This part joins a thin ABS cover to the hub plate of a camera aircraft, so that the cover can be taken off for service. Sizes count from the plate's centre and upper face.

- The cover, about 70 g, is cemented on. Its flange lies 4 mm above the plate, and its lip has an inner radius of 102 mm.
- The 2 mm plate has four 3.4 mm holes at 90 mm radius, at 30, 150, 210 and 330 degrees. M3 screws come up through them.
- Screw heads 5.7 mm across stand on the plate at 80 mm radius, at 30 degrees and every 60 on.
- More such heads stand in pairs at each arm (0 degrees and every 60 on), 102 mm out and 11 mm to either side.
- Manoeuvres reach 3 g. Screws are undone often.
- 100 a year.

Seventy grams at 3 g is about 2 N, so cement, screw heads and repeated service decide this part. ABS bonds to the ABS cover with the same cement. A flat ring routed from 4 mm sheet fills the height under the flange and needs no tool.

The bore, 85 mm in radius, passes the inner screw heads, which reach 82.9 mm. The outside, at 101 mm, leaves 1 mm inside the cover's lip. At the arms a full circle would run into the clamp bolts' heads, which begin 99.2 mm out, so six flats cut the ring back to 98.5 mm there.

Threads cut in ABS would wear with every removal. The four holes are therefore 4 mm, for brass heat-set M3 inserts as long as the ring is thick. They keep 3 mm of material toward the bore.

The model, in FreeCAD:

```python
"""Dome ring."""

import math
import FreeCAD as App
import Part
from FreeCAD import Vector

ARM_COUNT = 6
ROOT_CLAMPS = (62, 102)
RING_R, RING_BORE_R, RING_H = 101, 85, 4  # cemented under the rim
DOME_SCREW_R, DOME_SCREW_ANGLES = 90, (30, 150, 210, 330)


def polar(r, angle):
    return Vector(r * math.cos(math.radians(angle)), r * math.sin(math.radians(angle)), 0)


ring = Part.makeCylinder(RING_R, RING_H)

# the flats clear the outer clamp bolts' heads
corner_r = (ROOT_CLAMPS[1] - 3.5) / math.cos(math.pi / ARM_COUNT)
corners = [polar(corner_r, 30 + i * 360 / ARM_COUNT) for i in range(ARM_COUNT)]
flats = Part.Face(Part.makePolygon(corners + corners[:1]))
ring = ring.common(flats.extrude(Vector(0, 0, RING_H)))

ring = ring.cut(Part.makeCylinder(RING_BORE_R, RING_H + 2, Vector(0, 0, -1)))

for a in DOME_SCREW_ANGLES:
    # for M3 heat-set inserts
    ring = ring.cut(Part.makeCylinder(2, RING_H + 2, polar(DOME_SCREW_R, a) - Vector(0, 0, 1)))

result = ring
Part.show(result)
```
